We need a cover for the underside of a robot arm's base. It keeps splash out of the arm (IP54) and carries the power connector.

Take the base's axis as the origin, with y toward the cable.
- The base has a flat face round a Ø96 opening. Four M4 threads lie on a 116 mm circle at 30°, 120°, 210° and 300° from x.
- A 2 mm rubber gasket, Ø96 to Ø103.6, sits in a recess 1.6 mm deep in that face.
- The angled connector hangs below, centred at (0, 26). Its Ø20 neck passes up through the cover. Its 35 mm square flange is 3 mm thick and has its own gasket and four holes on a 40 mm circle, at 45° to x, for M3 screws 6 mm long.
- The hollow round the cover is Ø133.

Someone pushes and pulls the plug by hand, say 100 N. There is no access from above once the arm is built. 500 a year.

The cover has to press a gasket flat and hold a connector that can't be reached from behind. A flat disc does both, so it is cut by laser from 5052-H32 sheet and needs no tool of its own at 500 a year.

The sheet is 4 mm thick. That gives the connector's M3 screws six turns of thread in the plate itself, with no nuts above. These four holes are tapped in a jig. They open into the arm, and the flange's gasket doesn't stop water that creeps under a screw's head and along its thread. So the four screws must carry a patch that locks and seals the thread.

The disc is Ø129. It leaves 4.2 mm of metal outside the Ø4.5 screw holes and 2 mm of room all round in the Ø133 hollow. The connector's hole is Ø20.4, 0.2 mm clear of the neck on each side. Pulled down on the base's face, the plate squeezes the gasket from 2 to 1.6 mm, so the recess sets the squeeze and not the fitter's hand.

The model, in CadQuery:

```python
"""Closure."""

import cadquery as cq

CLEAR = {2: 2.4, 2.5: 2.9, 3: 3.4, 4: 4.5, 5: 5.5, 8: 9}
CLOSURE_R = 64.5
CLOSURE_T = 4
CLOSURE_CIRCLE = 116
CLOSURE_TURN = 30
INLET_HOLE = 20.4
INLET_CIRCLE = 40
INLET_Y = 26
INLET_THREAD = 3

# plate with its closure screws
closure = (
    cq.Workplane("XY")
    .circle(CLOSURE_R)
    .extrude(CLOSURE_T)
    .faces(">Z")
    .workplane(origin=(0, 0, 0))
    .polarArray(CLOSURE_CIRCLE / 2, CLOSURE_TURN, 360, 4)
    .hole(CLEAR[4])
)

# inlet with its connector screws
closure = (
    closure.faces(">Z")
    .workplane(origin=(0, INLET_Y, 0))
    .hole(INLET_HOLE)
    .polarArray(INLET_CIRCLE / 2, 45, 360, 4)
    .hole(INLET_THREAD)
)

result = closure
```
